- Floor plate under a bench centrifuge and the plate loader before it; the machine weighs up to 25 kg.
- Positions (x, y) in mm start at the middle of the centrifuge's front edge, y rearward; heights are above the bench.
- Centrifuge: four 16 mm posts, M6, at (±140, 76) and (±140, 350).
- Loader rail: 12 x 240 along y, centre (-18, -80), ten M3 holes 25 apart. It must stay straight.
- Rail drive: M3 at (-52 ±7, 36) and (-52 ±4.5, -182); home sensor at (-24, -245), on two M2 screws 7.5 apart and 10 high.
- Stage brackets: 23 wide, seats 7 high, M3 at (±97, -61.5).
- Before and behind the brackets: four plain 5.5 mm holes (M5 clearance), at (±96, -109) and (±96, -24).
- Side panels, M3 screws 9 high: at x ±164, y 117, 217, 317; (±8, 457); (±53, -257); (±89, -8).
- Circuit board: underside 11 high, M3 at x 21 and 91, y 339 and 430.
- Bench: four M6 bolts from above, in the outer corners.
- Wiped with ethanol; 200 a year.

The whole loader stands on this plate, and its rail is only as straight as the plate is flat. It is milled from cast aluminium tooling plate, which has no rolling stress. Most of a 12 mm thickness is cut away from one side, and a stressed plate could bow and take the rail with it.

The floor is 5 mm, which gives an M3 x 8 rail screw 4.5 mm of thread. More thickness is left in places:

- The bolting ears are 9 mm. An M6 countersink, 3.4 mm deep, leaves 5.6 mm there.
- Twelve lugs rise to 12 mm, which puts 1.5 mm of metal over the side panels' screw holes.
- Each bracket's foot sits in a slot 2 mm deep with 0.1 mm of play, so one screw holds it square.

Screws for the posts and rail drive are countersunk from below, so the plate lies flat on the bench. The plate is painted, but the rail's seat and the bracket slots must be masked: 0.05 mm of paint on each wall of a slot would take up all its play, and paint under the rail would lie unevenly.

CAD program (CadQuery, mm):

```python
"""Loader base."""

import cadquery as cq

SIDES = (1, -1)
HALF, DEPTH, FACE, CORNER, CORNER_R = 164, 457, 108, 80, 25
SKIN = 1.5
POST_AT = [(140, 76), (140, 350)]
AXIS_Y = 168
SWING_R = 70
LIP, LUG, EAR, STEP, STEP_X, SIDE_SCREW_Z = 5, 12, 9, 8, 43.5, 9
NOSE = -257
NOSE_X = 89
NOSE_FACE = 67
NOSE_CORNER = -238
WALL = 2.5
EAR_Y, EAR_R, PAD_X, PAD_Y, PAD_Z = 25, 16, 102, -118, 7
STAGE_Y = -100
BRACKET_Y = (-73, -50)
BRACKET_MID = sum(BRACKET_Y) / 2
RAIL_PITCH = 25
TRANSFER = AXIS_Y - SWING_R - STAGE_Y  # from the stage to the bucket
REACH = TRANSFER + 2
Y_RAIL_X, Y_RAIL_Y, Y_RAIL_L = -18, -80, 240
Y_SCREW_X, Y_NUT = -52, (-176, -168)
Y_MOUNT = (Y_NUT[1] + REACH, Y_NUT[1] + REACH + 8)
Y_BEARING = (Y_NUT[0] - 10, Y_NUT[0] - 2)
Y_HOME = (-24, -250, 10)  # where its screws' heads bear; the sensor, 5 thick, sits on its lug at y -245
LOADER_BOARD_AT = (56, 394, LIP + 6)
LOADER_BOARD_HOLES = [(x, y) for x in (-35, 35) for y in (-55, 36)]
SENSOR_PITCH = 7.5
CLEARANCE = {3: 3.4, 6: 6.6}
SCREW_DEPTH = 13


def both(points):
    return [(s * p[0], *p[1:]) for s in SIDES for p in points]


def whole(half):
    """An outline from its right half."""
    return half + [(-p[0], *p[1:]) for p in half[::-1]]


def rail_holes(pitch, length):
    n = int((length - 8) // pitch)
    return [(k - n / 2) * pitch for k in range(n + 1)]


def board_holes(at, holes):
    return [(at[0] + x, at[1] + y) for x, y in holes]


def prism(points, span):
    """An outline through (x, y) or (x, y, corner radius), extruded over a span of z."""
    body = (
        cq.Workplane("XY", origin=(0, 0, span[0]))
        .polyline([p[:2] for p in points])
        .close()
        .extrude(span[1] - span[0])
    )
    for x, y, *r in points:
        if r:
            corner = cq.selectors.NearestToPointSelector((x, y, sum(span) / 2))
            body = body.edges(corner).fillet(r[0])
    return body


def box(u, v, span):
    return prism([(u[0], v[0]), (u[1], v[0]), (u[1], v[1]), (u[0], v[1])], span)


def about(middle, size):
    return middle - size / 2, middle + size / 2


slope = (HALF - FACE) / CORNER
ear_x = FACE + slope * EAR_Y
half = [
    (NOSE_FACE, NOSE, 4),
    (NOSE_X, NOSE_CORNER, 4),
    (NOSE_X, PAD_Y, 4),
    (PAD_X, PAD_Y, 6),
    (PAD_X, (PAD_X - FACE) / slope, 10),
    (ear_x, EAR_Y, 10),
    (HALF, EAR_Y, EAR_R),
    (HALF, DEPTH - EAR_Y, EAR_R),
    (ear_x, DEPTH - EAR_Y, 10),
    (FACE, DEPTH, CORNER_R),
]
ear = [(ear_x + 0.5, EAR_Y), (HALF, EAR_Y, EAR_R), (HALF, 72), (FACE + slope * 72 + 0.5, 72)]

base = prism(whole(half), (0, LIP))
base = base.union(box((-STEP_X, STEP_X), (NOSE, NOSE + WALL), (LIP, STEP)))
base = base.union(box((-31, -17), (-245, -239), (LIP, LUG)))  # carries the Y home sensor
for s in SIDES:
    base = base.union(prism([(s * x, *rest) for x, *rest in ear], (LIP, EAR)))
    base = base.union(prism([(s * x, DEPTH - y, *r) for x, y, *r in ear], (LIP, EAR)))
    pad = s * (NOSE_X + 0.5), s * PAD_X
    base = base.union(
        prism([(pad[0], PAD_Y + 1), (pad[1], PAD_Y + 1, 6), (pad[1], -14, 3), (pad[0], -14)], (LIP, EAR))
    )
    base = base.cut(box(pad, about(BRACKET_MID, BRACKET_Y[1] - BRACKET_Y[0] + 0.1), (PAD_Z, EAR)))

# Lugs for the screws of the nose and the skirt
skirt_y = (117, 217, 317)
lugs = both(
    [(53, NOSE + WALL + 5), (NOSE_X - WALL - 5, -8), (8, DEPTH - SKIN - 5)]
    + [(HALF - SKIN - 5, y) for y in skirt_y]
)
base = base.union(
    cq.Workplane("XY", origin=(0, 0, LIP))
    .pushPoints(lugs)
    .rect(10, 10)
    .extrude(LUG - LIP)
    .edges("|Z")
    .fillet(1)
)
base = base.cut(
    cq.Workplane("XZ", origin=(0, NOSE, SIDE_SCREW_Z))
    .pushPoints(both([(53, 0)]))
    .circle(3 / 2)
    .extrude(-SCREW_DEPTH)
)
base = base.cut(
    cq.Workplane("XZ", origin=(0, DEPTH, SIDE_SCREW_Z))
    .pushPoints(both([(8, 0)]))
    .circle(3 / 2)
    .extrude(SCREW_DEPTH)
)
for s in SIDES:
    for x, ys in ((NOSE_X, (-8,)), (HALF, skirt_y)):
        base = base.cut(
            cq.Workplane("YZ", origin=(s * x, 0, SIDE_SCREW_Z))
            .pushPoints([(y, 0) for y in ys])
            .circle(3 / 2)
            .extrude(-s * SCREW_DEPTH)
        )

# Standoffs of the loader board
standoffs = board_holes(LOADER_BOARD_AT, LOADER_BOARD_HOLES)
base = base.union(
    cq.Workplane("XY", origin=(0, 0, LIP))
    .pushPoints(standoffs)
    .circle(7 / 2)
    .extrude(LOADER_BOARD_AT[2] - LIP)
)

# M6 bench bolts
bolts = both([(HALF - EAR_R, EAR_Y + 12), (HALF - EAR_R, DEPTH - EAR_Y - 12)])
base = (
    base.copyWorkplane(cq.Workplane("XY", origin=(0, 0, EAR)))
    .pushPoints(bolts)
    .cskHole(CLEARANCE[6], 2.24 * 6, 90)
)

# Countersunk from below, where the workplane's y runs to the front
below = cq.Workplane(cq.Plane(origin=(0, 0, 0), xDir=(1, 0, 0), normal=(0, 0, -1)))
y_screws = [(Y_SCREW_X + s * 7, sum(Y_MOUNT) / 2) for s in SIDES]
y_screws += [(Y_SCREW_X + s * 4.5, sum(Y_BEARING) / 2) for s in SIDES]
for d, points in ((6, both(POST_AT)), (3, y_screws)):
    base = (
        base.copyWorkplane(below)
        .pushPoints([(x, -y) for x, y in points])
        .cskHole(CLEARANCE[d], 2.24 * d, 90)
    )

# Plain and tapped holes from above
top = cq.Workplane("XY", origin=(0, 0, LUG))
base = base.copyWorkplane(top).pushPoints(both([(96, y) for y in (PAD_Y + 9, -24)])).hole(5.5)
tapped = both([(97, BRACKET_MID)])
tapped += [(Y_RAIL_X, Y_RAIL_Y + k) for k in rail_holes(RAIL_PITCH, Y_RAIL_L)]
tapped += standoffs
base = base.copyWorkplane(top).pushPoints(tapped).hole(3)

# Y home sensor
base = base.cut(
    cq.Workplane("XZ", origin=Y_HOME)
    .pushPoints([(s * SENSOR_PITCH / 2, 0) for s in SIDES])
    .circle(2 / 2)
    .extrude(-12.5)
)

result = base
```
